A toy's battery bay needs an end contact for one AA cell. One design serves both the plus end and the minus end. Heights are from the bay's floor.

- The cell's axis is at 7.3 mm; the door closes the bay at 14.9 mm.
- The contact stands against the end wall. Slots there hold its edges: 12.8 mm apart at their bottoms, 0.54 mm wide, 11 mm high.
- The floor is 1.4 mm thick, with a slit 10.6 x 0.8 mm under the contact. The contact goes in from the cell's side; behind the floor there is free space.
- At the minus end a coil spring is soldered on, 3.8 mm inside, and must sit on the cell's axis. At the plus end the cell's nub touches directly.
- The cell presses with about 6 N. Current is up to 0.8 A.
- A thin lead is soldered on behind the floor.
- A child changing cells mustn't pull the contact out.
- 400,000 a year, two per toy.

The coil spring supplies all the travel, so the plate needn't be springy. Mild steel strip, DC01 of 0.4 mm, is enough. It is stamped, then nickel plated so that it takes solder and resists corrosion.

The plate is 12.6 mm wide, for 0.1 mm of play at each edge, and 13 mm high, below the door. Its top corners are rounded.

One dimple on the cell's axis does both jobs. It is 3.6 mm across at its foot, so it centres the spring. It stands 0.6 mm proud, so at the other end it meets the cell's nub.

Two tabs, 1.8 mm wide, pass through the slit and are bent over behind the floor. Their 2 mm feet lock the plate without a screw. The inner bend radius is 0.4 mm, equal to the sheet, which soft steel takes without cracking. Between them a 5 mm tail with a 1.1 mm hole takes the lead, so the soldering is done outside the bay.

CAD program (CadQuery, mm):

```python
"""Single contact."""

import math
import cadquery as cq

WALL = 1.4
CELL_PITCH = 15.5
CELL_DEPTH = 22
BAY_FLOOR = 14.7
CONTACT_THICK, CONTACT_WIDE, CONTACT_HIGH, TAIL_WIDE, TAIL_LONG = 0.4, 12.6, 13, 2.6, 5
LOCK_X, LOCK_WIDE, LOCK_FOOT, LOCK_R = 4.2, 1.8, 2, 0.4  # two tabs of each contact pass the bay's floor and are bent over behind it
PIP_D, PIP_HIGH = 2.4, 0.6  # a dimple on each cell's axis centres the spring, or meets the cell's plus
LOCK_DROP = WALL + 0.05 - LOCK_R  # a tab runs straight this far before it bends
LOCK_LONG = LOCK_DROP + math.pi / 2 * (LOCK_R + CONTACT_THICK / 2) + LOCK_FOOT
TAIL_HOLE = (1.1, 1.4 - TAIL_LONG)


def contact_outline(bridge):
    """(x, y, corner radius) of the blank, from the bay's floor up; two tabs pass the floor, and on a single contact a tail for its lead."""
    half = (CONTACT_WIDE + CELL_PITCH * bridge) / 2
    tab = lambda x, wide, long: [(x - wide / 2, 0, 0.2), (x - wide / 2, -long, 0.4), (x + wide / 2, -long, 0.4), (x + wide / 2, 0, 0.2)]
    tail = [] if bridge else tab(0, TAIL_WIDE, TAIL_LONG)
    return [(-half, 0, 0.4), *tab(-LOCK_X, LOCK_WIDE, LOCK_LONG), *tail, *tab(LOCK_X, LOCK_WIDE, LOCK_LONG), (half, 0, 0.4), (half, CONTACT_HIGH, 1.5), (-half, CONTACT_HIGH, 1.5)]


def contact_pips(bridge):
    return [(x, CELL_DEPTH - BAY_FLOOR) for x in ((-CELL_PITCH / 2, CELL_PITCH / 2) if bridge else (0,))]


def lock_bend(x):
    """The bent end of a tab: a quarter turn and the foot behind the floor."""
    y, z = -LOCK_DROP, CONTACT_THICK + LOCK_R
    outer = LOCK_R + CONTACT_THICK
    s = math.sqrt(0.5)
    return (
        cq.Workplane("YZ", origin=(x, 0, 0))
        .moveTo(y, 0)
        .threePointArc((y - outer * s, z - outer * s), (y - outer, z))
        .lineTo(y - outer, z + LOCK_FOOT)
        .lineTo(y - LOCK_R, z + LOCK_FOOT)
        .lineTo(y - LOCK_R, z)
        .threePointArc((y - LOCK_R * s, z - LOCK_R * s), (y, CONTACT_THICK))
        .close()
        .extrude(LOCK_WIDE / 2, both=True)
    )


bridge = False
fitted = True

corners = contact_outline(bridge)
plate = cq.Workplane("XY").polyline([(x, y) for x, y, _ in corners]).close().extrude(CONTACT_THICK)
for x, y, r in corners:
    plate = plate.edges(cq.selectors.NearestToPointSelector((x, y, CONTACT_THICK / 2))).fillet(r)
if not bridge:
    plate = plate.cut(cq.Workplane("XY").center(0, TAIL_HOLE[1]).circle(TAIL_HOLE[0] / 2).extrude(CONTACT_THICK))

for x, y in contact_pips(bridge):
    pip = cq.Workplane(obj=cq.Solid.makeCone(PIP_D / 2 + PIP_HIGH, PIP_D / 2, PIP_HIGH))
    plate = plate.union(pip.translate((x, y, CONTACT_THICK))).cut(pip.translate((x, y, 0)))

for x in (-LOCK_X, LOCK_X) if fitted else ():
    flat_end = (
        cq.Workplane("XY")
        .box(LOCK_WIDE + 0.2, LOCK_LONG, 1, centered=(True, False, True))
        .translate((x, -LOCK_DROP - LOCK_LONG, 0))
    )
    plate = plate.cut(flat_end).union(lock_bend(x))

result = plate
```
